Up at the button end of a pet ball, 200,000 a year, the inner core's nylon collar needs a bearing for up to 1,800 rpm. Heights start at the face on which the core's shoulder, 11.4 mm across, thrusts upward. The collar is 9 mm across and stays cylindrical up to at least 2.7 mm; it enters from below as the ball is screwed shut. The bearing sits in an ABS sleeve with a bore of 12.8 mm and an outside of 15.4, whose end is at 0.9 mm, and at 3.6 mm it has to back a soft flange that fills the sleeve's end. A drop brings 300 N sideways or 600 N upward, and bush and sleeve each scatter by 0.14 mm.

The upward thrust would push a plain bush through the sleeve into the soft flange, so this one has a flange of its own: 15 mm across and 0.9 thick, resting on the sleeve's end. At 600 N the shoulder bears on about 21 mm², 29 MPa, which acetal takes.

The body runs up to 3.6 mm and backs the soft flange. The bore is 9.3 mm, opening slightly downward, with a 0.4 mm chamfer that helps the collar in. Over the 2.3 mm that surely touch, 300 N gives 14 MPa.

Since bush and sleeve both vary, the body is only 0.02 mm over the bore, and six vee ribs, 0.15 mm proud with a tapered lead-in, do the gripping. They give way before the sleeve is strained. The corner between flange and body is rounded by 0.4 mm.

CAD program (CadQuery, mm):

```python
"""Bearing bush. Flanged; it stands on z = 0, and its flange takes the thrust."""

from math import radians, tan
import cadquery as cq

DRAFT, RIB_DRAFT = 1, 0.6
LEAD_IN, ROOT_R = 0.4, 0.4
LIP_Z = 23.3
PAD_FLANGE_T = 0.7
SLEEVE_R = 6.4
SLEEVE_FOOT_Z = 19.9
SLEEVE_SEAT_L = LIP_Z - PAD_FLANGE_T - SLEEVE_FOOT_Z  # the bush backs the pad's flange
COLLAR_R = 4.5
BUSH_FLANGE_R, BUSH_FLANGE_T, BUSH_PLAY = 7.5, 0.9, 0.3
BUSH_GRIP = 0.02  # a bush's body only fills its sleeve and takes the side load; its ribs hold it in
CRUSH_RIBS, CRUSH_GRIP = 6, 0.15  # they grip by 0.3 on the diameter, twice the moulding's scatter, and hold some 30 N
CRUSH_VEE, CRUSH_CREST = 60, 0.06  # slim, so that the ribs give way and spare the ABS sleeve
BUSH_H = BUSH_FLANGE_T + SLEEVE_SEAT_L


def lean(height, angle=DRAFT):
    return height * tan(radians(angle))


def crush_ribs(seat_r, length):
    """Vees round a bush, from z = 0 up to their lead-in."""
    height, tip_r = 2 * CRUSH_GRIP, seat_r - CRUSH_GRIP / 2
    crest = CRUSH_CREST / 2
    root = crest + lean(height, CRUSH_VEE / 2)
    rib = (
        cq.Workplane("XY")
        .polyline([
            (-root, seat_r - CRUSH_GRIP),
            (root, seat_r - CRUSH_GRIP),
            (crest, seat_r + CRUSH_GRIP),
            (-crest, seat_r + CRUSH_GRIP),
        ])
        .close()
        .extrude(length)
        .intersect(cq.Workplane(obj=cq.Solid.makeCone(tip_r + length, tip_r, length)))
    )
    ribs = cq.Workplane("XY")
    for i in range(CRUSH_RIBS):
        ribs = ribs.add(rib.rotate((0, 0, 0), (0, 0, 1), i * 360 / CRUSH_RIBS))
    return ribs


bore_r, seat_r = COLLAR_R + BUSH_PLAY / 2, SLEEVE_R + BUSH_GRIP / 2
mouth_r = bore_r + lean(BUSH_H, RIB_DRAFT)
bush = (
    cq.Workplane("XZ")
    .moveTo(mouth_r + LEAD_IN, 0)
    .lineTo(BUSH_FLANGE_R, 0)
    .lineTo(BUSH_FLANGE_R - 0.05, BUSH_FLANGE_T)
    .lineTo(seat_r + ROOT_R, BUSH_FLANGE_T)
    .tangentArcPoint((-ROOT_R, ROOT_R))
    .lineTo(seat_r, BUSH_H - LEAD_IN)
    .lineTo(seat_r - LEAD_IN, BUSH_H)
    .lineTo(bore_r, BUSH_H)
    .lineTo(mouth_r - lean(LEAD_IN, RIB_DRAFT), LEAD_IN)
    .close()
    .revolve(360, (0, 0), (0, 1))
    .union(crush_ribs(SLEEVE_R, SLEEVE_SEAT_L - LEAD_IN).translate((0, 0, BUSH_FLANGE_T)))
)

result = bush
```
